The deck closes a rover's body and carries camera turret and gripper. Datum: body centre, x left, y astern.

- Body: octagon 160 x 180, corners cut 21 at 45°.
- M3 threads below: body (±49, ±85), (±74, −46), (±74, 70); tray (±24.5, −46), (±24.5, 70); gripper holder (±20, −85), (±20, −75.5).
- Turret servo, on a 3 mm seat above: M2x12 screws from below at x = ±13.5, y = −8.5, −16.5, −24.5, −32.5, and at (±8, −38). They need 5 mm beyond the seat. Its plugs, together 19 x 5, come through at (0, −21).
- Lead clamp above: centre (15, 31), turned 15° clockwise, two 2.2 mm tapping screws 32 apart, entering 4.5 mm. A 16 mm ribbon and four thin leads dive 12 mm ahead of it.
- Load: 11 N down at y = −254, through the holder, 48 wide, ending at y = −69.

The top shows. 30 a year.

A flat PETG print does this, laid on its upper face so that the side that shows comes off the bed smooth, and anything that stands out points down.

The gripper's pull sets the thickness. At the holder's rear edge it bends the deck by 11 × 185 = 2,035 N mm. If only the holder's 48 mm width carried that, a 4 mm plate would see 2,035 / 128 = 16 MPa, about a third of what PETG bears. Four millimetres also suits the servo's screws: 12 less 3 for the seat and 4 for the deck leaves the 5 they need.

The clamp's screws enter 4.5 mm, more than the plate has, so two 6 mm bosses stand 2 mm below it and cover their tips. The leads dive through a slot of 30 x 8, turned with the clamp and chamfered 1 mm on both rims, since the ribbon bends over them. A window of 21.6 x 9 clears the servo's plugs.

The part in build123d (millimetres):

```python
"""Deck."""

import math
from build123d import *

SIDES = (-1, 1)
CUT = Mode.SUBTRACT
M2_HOLE = 2.4
M3_HOLE = 3.4
PILOT_D = 1.8
SERVO_ROW, SERVO_PITCH, SERVO_FIRST = 13.5, 8, 6.5  # flange holes
SERVO_SIDE_HOLES = [(s * SERVO_ROW, -SERVO_FIRST - k * SERVO_PITCH) for k in range(4) for s in SIDES]
SERVO_END_HOLES = [(s * SERVO_PITCH, -36) for s in SIDES]
SERVO_SOCKETS = [(s * 5, -19) for s in SIDES]  # on the back
EDGE_BREAK = 0.4
PILLARS = [(sx * 49, sy * 85) for sx in SIDES for sy in SIDES]
BODY_W = 160
BODY_L = 180
BODY_CORNER = 21
DECK_T = 4
TRAY_FRONT, TRAY_REAR = -46, 70  # the two rows of screws across the deck
SIDE_SCREWS = [(s * 74, y) for s in SIDES for y in (TRAY_FRONT, TRAY_REAR)]
RIM_SCREWS = PILLARS + SIDE_SCREWS
TRAY_POSTS = [(s * 24.5, y) for s in SIDES for y in (TRAY_FRONT, TRAY_REAR)]
HOLDER_SCREWS = [(s * 20, y) for s in SIDES for y in (-85, -75.5)]
DECK_WINDOW = (21.6, 9)  # under the pan servo's plugs
CLAMP_SCREW_SPAN = 32
DECK_CLAMP_AT, DECK_CLAMP_BOSS_H = (15, 31), 2
ARCH_SKEW = 15  # degrees by which the lead clamp is turned, clockwise from above
DECK_SLOT, DECK_SLOT_AHEAD, DECK_SLOT_EASE = (30, 8), 12, 1  # before the deck's clamp, and the chamfer on both its rims
TRAY_BOSS_D = 6
PAN_Y = -2


def discs(centres, d, mode=Mode.ADD):
    """Circles of one diameter, in the open sketch."""
    with Locations(*centres):
        Circle(d / 2, mode=mode)


def outline(*corners, mode=Mode.ADD):
    Polygon(*corners, align=None, mode=mode)


def even_outline(*corners):
    """An outline that is symmetric about the sketch's upright axis, from its right half."""
    outline(*corners, *[(-u, v) for u, v in reversed(corners)])


def shifted(points, by):
    return [(u + by[0], v + by[1]) for u, v in points]


CLAMP_HOLES = [(s * CLAMP_SCREW_SPAN / 2, 0) for s in SIDES]
DECK_SEAT = Pos(*DECK_CLAMP_AT) * Rot(0, 0, -ARCH_SKEW)  # the lead clamp's seat; the leads run along its own y
PAN_HOLES = SERVO_SIDE_HOLES + SERVO_END_HOLES


def octagon(inset):
    """The upper body's plan, in the open sketch."""
    x, y, corner = BODY_W / 2 - inset, BODY_L / 2 - inset, BODY_CORNER - inset * (2 - math.sqrt(2))
    even_outline((x - corner, -y), (x, corner - y), (x, y - corner), (x - corner, y))


slot, pilots = DECK_SEAT * Pos(0, -DECK_SLOT_AHEAD), [DECK_SEAT * Pos(*at) for at in CLAMP_HOLES]
with BuildPart() as deck:
    with BuildSketch():
        octagon(0)
        discs(RIM_SCREWS + TRAY_POSTS + HOLDER_SCREWS, M3_HOLE, CUT)
        discs(shifted(PAN_HOLES, (0, PAN_Y)), M2_HOLE, CUT)
        with Locations((0, PAN_Y + SERVO_SOCKETS[0][1])):
            RectangleRounded(*DECK_WINDOW, 1.5, mode=CUT)
        with Locations(slot):
            SlotOverall(*DECK_SLOT, mode=CUT)
    extrude(amount=DECK_T)
    chamfer(deck.faces().sort_by(Axis.Z)[-1].outer_wire().edges(), EDGE_BREAK)
    rims = [face.inner_wires().sort_by_distance(slot.position)[0] for face in deck.faces().filter_by(Plane.XY)]
    chamfer([edge for rim in rims for edge in rim.edges()], DECK_SLOT_EASE)
    with BuildSketch():  # bosses for the screws of the deck clamp
        discs(pilots, TRAY_BOSS_D)
    extrude(amount=-DECK_CLAMP_BOSS_H)
    with BuildSketch():
        discs(pilots, PILOT_D)
    extrude(amount=DECK_T, both=True, mode=CUT)

result = deck.part
```
